A manipulator's handle slides up and down on two HGR20 linear rails, and each rail needs a straight backing welded to the tool's frame. From the rail's lower end, the rail is 1,112 mm long with M5 screws every 60 mm, the first at 40 mm; an end stop with one M8 screw sits at −16 and at 1,128 mm. The frame holds the backing at about 50, 335 and 585 mm and nowhere above. On one side of the machine only, an M8 eye for a balancer's rope screws into the side face at 1,095 mm. The handle's two blocks, 382 mm apart, press on the rail with up to 370 N at the upper one and 520 N the other way at the lower; the upper one climbs to 1,073 mm. Make 120 a year, for indoor use.

Bright square bar comes straight and flat enough to carry a rail, so the part is a sawn length of 25 mm S235, 1,166 mm long, reaching 11 mm past each stop's screw.

The top half stands free. With 370 N about 475 mm above the last support, and 520 N against it 382 mm lower, the bar bends by about 1.8 mm, with 370 × 382 / 2,604 = 54 MPa, before the rail's own stiffness is counted. That is acceptable for a handle guide.

Eighteen M5 and two M8 holes are tapped in the front face, with 13 mm of thread; even the deepest drill stops short of the back. They are tapped after welding, so weld shrinkage doesn't spoil the pitch.

The hole for the rope's eye goes into every bar, though only one side uses it. Both sides of the machine then take the same piece.

The model, in build123d:

```python
"""Rail bar. X runs up the bar, with the rail's lower end at x = 100; the rail lies on the front face, at z = 0."""

import math
from build123d import *

PITCH = {4: 0.7, 5: 0.8, 6: 1, 8: 1.25, 10: 1.5, 12: 1.75, 16: 2}
CORE = {4: 3.3, 5: 4.2, 6: 5, 8: 6.8, 10: 8.5, 12: 10.2, 16: 14}
BAR = 25
BAR_FROM = 73
BAR_TO = 1239
RAIL_FROM = 100
RAIL_TO = 1212
RAIL_SCREWS = range(RAIL_FROM + 40, RAIL_TO - 30, 60)
SLIDE_STOP = 20
RAIL_THREAD = 13
STOP_PAD = 6
SLIDE_STOPS = (RAIL_FROM - STOP_PAD - SLIDE_STOP / 2, RAIL_TO + STOP_PAD + SLIDE_STOP / 2)
ROPE_EYE_Z = 1195
DOWN = (Align.CENTER, Align.CENTER, Align.MAX)


def facing(origin, way):
    """A work plane on a face that looks the given way."""
    return Plane(origin=origin, z_dir=way)


def bore(d, depth):
    Cylinder(d / 2, depth, align=DOWN, mode=Mode.SUBTRACT)


def drilled(d, depth):
    """A blind hole that ends in the drill's point."""
    bore(d, depth)
    with Locations((0, 0, -depth)):
        Cone(0, d / 2, d / 2 / math.tan(math.radians(59)), align=DOWN, mode=Mode.SUBTRACT)


def drill_depth(m, thread):
    return thread + math.ceil(3 * PITCH[m])


def tapped(m, thread):
    drilled(CORE[m], drill_depth(m, thread))
    bore(m, thread)


with BuildPart() as part:
    with Locations((BAR_FROM, 0, 0)):
        Box(BAR_TO - BAR_FROM, BAR, BAR, align=(Align.MIN, Align.CENTER, Align.MAX))
    for m, places in ((5, RAIL_SCREWS), (8, SLIDE_STOPS)):
        with Locations(*[(x, 0) for x in places]):
            tapped(m, RAIL_THREAD)
    with Locations(facing((ROPE_EYE_Z, -BAR / 2, -BAR / 2), (0, -1, 0))):
        tapped(8, RAIL_THREAD)

result = part.part
```
